Behind a robot's elbow joint the arm turns a right angle into the forearm; this hollow piece makes the turn. Datum: the joint's front face, on its axis.

- Joint side: a Ø83 spigot that rests on its tip, from 2 mm inside the joint to 10 mm outside. The mating collar runs 2 mm into a turning lip of Ø91.8.
- Forearm side: a Ø65 spigot, 11.8 mm long, shouldered against an end face that lies 64 mm from the joint's axis, centred 53 mm out from the datum.
- Each spigot has an O-ring on a nose 1 mm smaller, 12 radial M4 threads 5.9 mm from the mouth, and a Ø3 key 2.2 mm in, 1.2 mm proud. The first screw is 15° from the key. The keys face the forearm and the joint.
- Rubber bands cover the screws: 8 mm wide on Ø91, 10 mm on Ø73.
- A sleeved wire bundle passes through.
- Peak moment 107 Nm; IP54.

A curved, closed passage calls for a core, so the bend is A356, gravity die cast round a sand core. Both sockets are then bored and drilled, and the outside is painted.

The outside narrows from Ø93 to Ø75 through a quarter turn. The inner corner has a radius of only 7 mm, which is what the two given ends leave.

The wall is 4 mm in the middle. There 107 Nm gives about 6 MPa in bending, so strength is no concern. Toward the sockets it grows to 8.5 mm, which leaves a 3 mm step at the bottom of each bore. On the joint's side the spigot rests on that step.

Each collar has a 4 mm wall for countersunk M4 heads, a stepped bore that lets the O-ring pass the screw holes untouched, and a keyway 1.8 mm deep.

The part in CadQuery (millimetres):

```python
"""Elbow bend."""

import cadquery as cq
from math import radians, sin

WRIST_SIDE = 122
WRIST_RISE = 98
CLEAR = 4.5
HEAD, SUNK = 7.5, 0.2  # countersunk heads, at M4 DIN 965; how far they lie under a round face
LEAD_IN = 0.5
SLIP = 0.01
COLLAR = 10.5
COLLAR_WALL = 4
BAND_WALL = 1
SCREW_IN, STEP_IN = 5.9, 8.5  # from the collar's end to the screws, and to the step in its bore
KEY = 3
KEYWAY_LENGTH = 4.2
KEYWAY_DEPTH = 1.8
KEYWAY_ROUND = 0.8
LAP = 2
NOSE = 3.5
NOSE_STEP = 0.5


class Seam:
    def __init__(self, r, screws):
        self.r = r  # outside
        self.screws = screws  # their friction alone bears the peak moment: 460 to 490 N on the worst M4

    groove = property(lambda s: s.r - BAND_WALL)
    bore = property(lambda s: s.groove - COLLAR_WALL)
    depth = property(lambda s: STEP_IN + NOSE)
    angles = property(lambda s: [(k + 0.5) * 360 / s.screws for k in range(s.screws)])


ELBOW_SEAM = Seam(46.5, 12)
BEND_SEAM = Seam(37.5, 12)
BASE_REACH = 69  # from the axis to the end of the branch
BRANCH_Z_25, BRANCH_Z_20 = 59, 49  # by joint size
BEND_DROP = (BASE_REACH - LAP + BRANCH_Z_25 - BRANCH_Z_20) - (WRIST_SIDE - WRIST_RISE)
BEND_THROAT = BEND_DROP + LAP - COLLAR - BEND_SEAM.r
BEND_REACH = ELBOW_SEAM.r + BEND_THROAT + COLLAR
BEND_WALLS = [8.5, 8, 5.5, 4, 4, 4, 5.5, 8, 8.5]  # thicker toward both sockets
BEND_END = cq.Location(cq.Plane(origin=(BEND_REACH, 0, -BEND_DROP), xDir=(0, 0, 1), normal=(1, 0, 0)))


def turned(points):
    """A solid of revolution about z from an outline of (r, z) corners."""
    return cq.Workplane("XZ").polyline(points).close().revolve(360, (0, 0, 0), (0, 1, 0))


def seam_places(seam):
    """The screws of a seam, from the collar's end face, each with its z pointing outward; the collar lies below it."""
    return [
        cq.Location((0, 0, 0), (0, 0, 1), a) * cq.Location((seam.groove, 0, -SCREW_IN), (0, 1, 0), 90)
        for a in seam.angles
    ]


def countersunk(depth):
    r, top = CLEAR / 2, HEAD / 2 + SUNK
    return turned([(0, -depth), (r, -depth), (r, r - top), (top + 0.1, 0.1), (0, 0.1)])


def collar(seam):
    """The socket side of a seam, with its end face at z = 0."""
    return (
        cq.Workplane("XY")
        .circle(seam.groove)
        .circle(seam.bore - 3)
        .extrude(-COLLAR - 0.5)
    )


def keyway(seam):
    return (
        cq.Workplane("XY", origin=(seam.bore, 0, 1))
        .rect(2 * KEYWAY_DEPTH, KEY + 2 * SLIP)
        .extrude(-KEYWAY_LENGTH - 1)
        .edges("|Z")
        .fillet(KEYWAY_ROUND)
    )


def socket(seam):
    """What is bored, milled and drilled out of a collar."""
    nose = seam.bore - NOSE_STEP
    room = turned([
        (0, LEAD_IN),
        (seam.bore + 2 * LEAD_IN, LEAD_IN),
        (seam.bore, -LEAD_IN),
        (seam.bore, -STEP_IN),
        (nose, -STEP_IN - NOSE_STEP),
        (nose, -seam.depth),
        (0, -seam.depth),
    ])
    hole = countersunk(COLLAR_WALL + 1).val()
    for place in seam_places(seam):
        room = room.union(cq.Workplane(obj=hole.moved(place)))
    return room.union(keyway(seam))


def bend_section(angle):
    """Place and radius of the elbow bend, so many degrees round its throat."""
    r = ELBOW_SEAM.r + (BEND_SEAM.r - ELBOW_SEAM.r) * sin(radians(angle)) ** 2
    throat = cq.Location((BEND_REACH - COLLAR, 0, LAP - COLLAR), (0, 1, 0), -angle)
    return throat * cq.Location((-BEND_THROAT - r, 0, 0)), r


def bend_body(walls):
    """A quarter turn that narrows from the elbow to the forearm, each section smaller by its wall."""
    wires = []
    for k, wall in enumerate(walls):
        section, r = bend_section(90 * k / (len(walls) - 1))
        circle = cq.Wire.makeCircle(r - wall, cq.Vector(0, 0, 0), cq.Vector(0, 0, 1))
        wires.append(circle.moved(section))
    return cq.Workplane(obj=cq.Solid.makeLoft(wires))


bend = bend_body([0] * len(BEND_WALLS))
for end, seam in ((cq.Location((0, 0, LAP)), ELBOW_SEAM), (BEND_END, BEND_SEAM)):
    bend = bend.union(cq.Workplane(obj=collar(seam).val().moved(end)))
    bend = bend.cut(cq.Workplane(obj=socket(seam).val().moved(end)))
bend = bend.cut(bend_body(BEND_WALLS))

result = bend
```
